This link joins a robot's roll joint to its wrist joint and hides the wires between them; 1,000 are needed a year, for a café counter. With z along the roll axis and x along the wrist axis, from where they cross: the roll joint offers a 75.9 spigot up to z = 186.5, with eight radial M3 threads at z = 182 and a 3 mm clocking pin at 292.5° from x, while the wrist drive has a 65.9 spigot with its shoulder at x = -8, six radial M2.5 threads at x = -12 and a pin at 120° from z, and its rear face lies at x = -67, with plugs standing on it that must be accessible. A thin silver band, 82.8 inside at the roll joint and 72.8 at the wrist drive, closes over each ring of screws, with its edge at z = 178 and at x = -15.5, and the link's ends must fit under it. The wrist carries 5 kg and a sideways push of 150 N along x, both up to 123 mm beyond the crossing, and it folds in so that its 74 mm barrel lies across the link, centred on x = 0, z = 76 and reaching z = 119 as it swings 7° further.

The wrist needs the space in front, so the 84 mm tube swings to the -x side and is scooped out. The scoop ends at z = 125 and x = -56 with a corner radius of 56, which follows the folded barrel and clears it by 6 mm or more. What remains runs down to a 74 mm barrel for the drive.

Such a bent hollow needs a sand core, so I cast it in a gravity die in A356, with 3.5 walls, and bore the two seats to 76 and 66. Thin necks with countersunk holes take the radial screws, and a notch in each finds the pin.

The outer side is open at x = -76, for the core and for the plugs, with three threaded ears for a lid. That leaves a channel about 76 wide and 20 deep as the weakest section. The push bends its upper end with 150 × 0.22 = 33 N m, or roughly 45 MPa, which heat-treated A356 bears. With the wrist bent square to the link, the push twists the open channel instead, by 150 × 0.123 = 18 N m. Over 109 mm of 3.5 wall that is at most 3 × 18,450 / (109 × 3.5²) = 41 MPa of shear; with the 20 MPa of bending that remains it comes to some 75 MPa. Where x stands upright, the 5 kg adds its 49 N to the push and makes that 75 × 199 / 150 = 100 MPa, still well under the yield of about 165 MPa.

CAD program (CadQuery, mm):

```python
"""Forearm."""

import math
import cadquery as cq

FOREARM_LENGTH = 342.5
LEAD_IN = 0.4
KEY_NOTCH = (3.2, 4.5)
WALL = 3.5
RIM_LIP = 2
ROUND = math.sqrt(0.5)  # fullness of a true ellipse; more is squarer
J4_OUT, J5_OUT = 165, 20  # output edge of each band, along its axis
MEDIUM_OUTSIDE, MEDIUM_NECK, MEDIUM_SEAT, MEDIUM_DOWEL = 84, 9, 76, 292.5
SMALL_OUTSIDE, SMALL_NECK, SMALL_SEAT, SMALL_DOWEL = 74, 8, 66, 120
SMALL_BAND = 36
EAR_W = 8
EAR_T = 7
COVER_PILOT = (5, 1.5)
COVER_PLAY = 0.4  # of a pilot in its ear, for the moulding's scatter
FOREARM_ROWS = [
    (177.5, -42, 0, 42, ROUND, ROUND), (168, -42, 0, 42, ROUND, ROUND), (154, -46, -2, 42, ROUND, 0.75), (138, -57, -10, 42, ROUND, 0.9),
    (119, -71, -30, 40, 0.75, 1.4), (97, -81, -54, 39, 0.8, 1.9), *((z, -86, -66, 38, 0.8, 2.2) for z in (72, 48, 24, 0))]
SCOOP = (-56, 125, 56, 2.5, 8)  # side x, end z, corner radius, crown, edge radius
FOREARM_SEAM = -76


def polar(radius, angle):
    return radius * math.cos(math.radians(angle)), radius * math.sin(math.radians(angle))


def turned(profile):
    """A solid of revolution from a closed profile of (diameter, z)."""
    return cq.Workplane("XZ").polyline([(d / 2, z) for d, z in profile]).close().revolve(360, (0, 0), (0, 1)).val()


def barrel(plane, across, z0, z1):
    return cq.Workplane(plane).workplane(offset=z0).circle(across / 2).extrude(z1 - z0)


def eased(rows):
    """The rows with one more between each two, on curves that never overshoot them."""
    rates = [[v - u for u, v in zip(a, b)] for a, b in zip(rows, rows[1:])]
    slopes = [rates[0], *([2 * p * q / (p + q) if p * q > 0 else 0 for p, q in zip(a, b)] for a, b in zip(rates, rates[1:])), rates[-1]]
    middles = [[(a + b) / 2 + (p - q) / 8 for a, b, p, q in zip(rows[k], rows[k + 1], slopes[k], slopes[k + 1])] for k in range(len(rates))]
    rows = [row for pair in zip(rows, middles) for row in pair] + [rows[-1]]
    return [(rows[max(k - 1, 0)], row, rows[min(k + 1, len(rows) - 1)]) for k, row in enumerate(rows)]


def quarters(near, far, half, middle):
    """Start, corner and end of each quarter of a section through two opposite points, half to each side of its widest line."""
    near, far, half, middle = cq.Vector(*near), cq.Vector(*far), cq.Vector(*half), cq.Vector(*middle)
    return [(near, near + half, middle + half), (middle + half, far + half, far), (far, far - half, middle - half), (middle - half, near - half, near)]


def conic(points, fullness):
    """A quadratic Bezier curve whose corner point has a weight."""
    edge = cq.Edge.makeBezier(list(points))
    edge._geomAdaptor().Bezier().SetWeight(2, fullness)
    return edge


def oval(corners, fullness):
    """A closed section of four conics; its near and its far half each have a fullness."""
    return cq.Wire.assembleEdges([conic(points, fullness[k in (1, 2)]) for k, points in enumerate(corners)])


J5_SEAT = cq.Plane((J5_OUT, 0, 0), (0, 0, 1), (-1, 0, 0))


def forearm_skin(wall):
    """A tube that swings out to one side, scooped so that the wrist can fold in, with the J5 barrel on its round end."""
    side, end, corner, crown, edge = SCOOP
    sections = []
    for before, (z, left, widest, half, full_left, full_right), after in eased(FOREARM_ROWS):
        left += wall * math.hypot(1, (after[1] - before[1]) / (after[0] - before[0]))
        sections.append(oval(quarters((MEDIUM_OUTSIDE / 2 - wall, 0, z), (left, 0, z), (0, half - wall, 0), (widest, 0, z)), (full_right, full_left)))

    outer, inner = (cq.Sketch().rect(200 + 2 * grow, 200 + 2 * grow).vertices().fillet(corner + grow) for grow in (wall + crown, wall))
    scoop = (
        cq.Workplane("XZ", origin=(side + 100, 60, end - 100))
        .placeSketch(outer, inner.moved(cq.Location((0, 0, 60))), outer.moved(cq.Location((0, 0, 120))))
        .loft()
    )
    skin = (
        cq.Workplane(obj=cq.Solid.makeLoft(sections))
        .cut(scoop)
        .faces().filter(lambda f: f.geomType() != "PLANE" and abs(f.Center().y) < 1)
        .edges().filter(lambda e: abs(e.Center().y) > 1)
        .fillet(edge - wall)
    )

    # round end
    one_side = cq.Solid.makeBox(300, 100, 2, cq.Vector(-200, -100, -1))
    section = skin.faces("<Z").val().intersect(one_side).Faces()[0]
    skin = skin.union(cq.Solid.revolve(section, 180, cq.Vector(0, 0, 0), cq.Vector(1, 0, 0)))
    return skin.union(barrel(J5_SEAT, SMALL_OUTSIDE - 2 * wall, SMALL_BAND, J5_OUT - FOREARM_ROWS[-1][2]))


def trimmed(solid, x):
    """What lies on the +X side of x."""
    return solid.intersect(cq.Workplane("YZ", origin=(x, 0, 0)).rect(500, 500).extrude(200))


# The cover's plane lies on the link's machined rim
COVER_PLANE = cq.Plane((FOREARM_SEAM, 0, 0), (0, 0, 1), (-1, 0, 0))
COVER_SCREWS = [(-26, 0, 180), (66, 21, 90), (66, -21, 270)]  # x, y, and the angle at which the ear under it runs to the wall

J4_MOUTH = cq.Plane((0, 0, FOREARM_LENGTH - J4_OUT + MEDIUM_NECK), (*polar(1, MEDIUM_DOWEL), 0), (0, 0, 1))
J5_MOUTH = cq.Plane((J5_OUT - SMALL_BAND + SMALL_NECK, 0, 0), (0, *reversed(polar(1, SMALL_DOWEL))), (1, 0, 0))
NECKS = [  # mouth, outside of the band, length, bore, screws, their clearance and countersink
    (J4_MOUTH, MEDIUM_OUTSIDE, MEDIUM_NECK, MEDIUM_SEAT, 8, 3.4, 6.9),
    (J5_MOUTH, SMALL_OUTSIDE, SMALL_NECK, SMALL_SEAT, 6, 2.9, 5.8)]

# The skin up to the cover's seam, with the necks
piece = trimmed(forearm_skin(0), FOREARM_SEAM)
for mouth, outside, neck, *_ in NECKS:
    piece = piece.union(barrel(mouth, outside - 2.2, -neck, 0))

# What is hollow: the inner skin and the bores, less a collar behind each neck and an ear under each cover screw.
# It runs straight on at the rim, so that a slanting wall doesn't end in a feather edge
room = trimmed(forearm_skin(WALL), FOREARM_SEAM + RIM_LIP)
room = room.union(cq.Solid.extrudeLinear(room.faces("<X").val(), cq.Vector(-RIM_LIP - 1, 0, 0)))
for x, y, angle in COVER_SCREWS:
    dx, dy = polar(9, angle)
    ear = (
        cq.Workplane(COVER_PLANE)
        .workplane(offset=-EAR_T)
        .pushPoints([(x + dx, y + dy)])
        .slot2D(18 + EAR_W, EAR_W, angle)
        .extrude(EAR_T + 5)
    )
    room = room.cut(ear)
for mouth, outside, neck, seat, *_ in NECKS:
    across, root = outside - WALL, -neck
    collar = turned([(0, root + 1), (across, root + 1), (across, root - 4.5), (seat, root - 2.5), (0, root - 2.5)])
    room = room.cut(collar.moved(mouth.location))
for mouth, outside, neck, seat, *_ in NECKS:
    room = room.union(barrel(mouth, seat, -neck - WALL, 1))
piece = piece.cut(room)

for mouth, outside, neck, seat, count, d, sink in NECKS:
    # key notch
    wide, deep = KEY_NOTCH
    notch = cq.Solid.makeBox(6, wide, deep + 1, cq.Vector(seat / 2 - 1, -wide / 2, -deep))
    piece = piece.cut(cq.Workplane(obj=notch.moved(mouth.location)))

    # lead-in
    lead_in = turned([(0, 0), (0, -1), (seat + 2 * LEAD_IN - 2, -1), (seat + 2 * LEAD_IN, 0)])
    piece = piece.cut(cq.Workplane(obj=lead_in.moved(mouth.location)))

    # countersunk radial screws, the dowel midway between two
    screw = turned([(0, 0.3), (sink + 0.4, 0.3), (sink + 0.4, 0.2), (d, (d - sink) / 2), (d, -3.2), (0, -3.2)])
    for k in range(count):
        turn = cq.Location((0, 0, 0), (0, 0, 1), (k + 0.5) * 360 / count)
        outward = cq.Location(((outside - 2.2) / 2, 0, -neck / 2), (0, 1, 0), 90)
        piece = piece.cut(cq.Workplane(obj=screw.moved(mouth.location * turn * outward)))

# cover screws, each with a seat for the cover's pilot
result = (
    piece.copyWorkplane(cq.Workplane(COVER_PLANE))
    .pushPoints([(x, y) for x, y, _ in COVER_SCREWS])
    .cboreHole(2.5, COVER_PILOT[0] + COVER_PLAY, COVER_PILOT[1] + 0.1, EAR_T)
)
```
